This part carries a wheel's gear motor on the side plate of a small indoor robot, so that motor and gearhead come off as one module. Take the wheel axis and the side plate's outer face as datum.

The gearhead is 52 in diameter and passes through a 52.4 hole in the side plate. Its front face lies flush with the datum face. It has a 32 mm pilot, 3 high, and four M5 threads on a 40 circle, on the horizontal and vertical axes. The side plate offers four M6 threads on a 60 mm square, its sides level and upright.

The wheel hub, 132 in diameter, turns with its inner face 12 from the datum face. Everything, screw heads included, must stay clear of it.

The wheel carries up to 200 N, acting 32 outside the datum face, and peak torque is 9 N m. Two go into each robot, 400 a year.

The pilot centres the gearhead in this part, so the centre bore is the one accurate feature: 32 H7, with a 0.4 chamfer on the gearhead's side to start it. I mill the part from 6061-T6 plate and bore the seat in the same set-up.

It is 78 square and 6 thick. An M6 button head adds 3.3, which leaves 2.7 to the turning hub. The outer holes on the 60 square are 6.6, with 5.7 of metal to the edge. The inner four are 5.5 on the 40 circle.

Peak torque loads each gearhead screw with 9,000 / (4 × 20) = 113 N. The wheel's overhang gives 200 × 32 = 6,400 N mm, or 107 N shared by two outer screws. Both are small for M5 and M6. The corners have an 8 mm radius.

The model, in build123d:

```python
"""Drive plate."""

import math
from build123d import *

SIDES = (1, -1)
CLEAR = {3: 3.4, 4: 4.5, 5: 5.5, 6: 6.6, 8: 8.4}  # ISO 273 clearance holes
GEARHEAD_PILOT = 32
GEARHEAD_PCD = 40
DRIVE_PLATE = 78
DRIVE_PLATE_T = 6
DRIVE_BOLTS = 60


def sin(degrees):
    return math.sin(math.radians(degrees))


def cos(degrees):
    return math.cos(math.radians(degrees))


def ring(d, count, start=0):
    return [(d / 2 * cos(start + 360 * k / count), d / 2 * sin(start + 360 * k / count)) for k in range(count)]


def square(x, y=None):
    return [(i * x / 2, j * (y or x) / 2) for i in SIDES for j in SIDES]


with BuildPart() as plate:
    with BuildSketch():
        RectangleRounded(DRIVE_PLATE, DRIVE_PLATE, 8)
        Circle(GEARHEAD_PILOT / 2, mode=Mode.SUBTRACT)  # H7, for the gearhead's pilot
    extrude(amount=DRIVE_PLATE_T)
    chamfer(plate.faces().sort_by(Axis.Z)[0].inner_wires()[0].edges(), 0.4)
    with Locations(*ring(GEARHEAD_PCD, 4)):
        Hole(CLEAR[5] / 2)
    with Locations(*square(DRIVE_BOLTS)):
        Hole(CLEAR[6] / 2)

result = plate.part
```
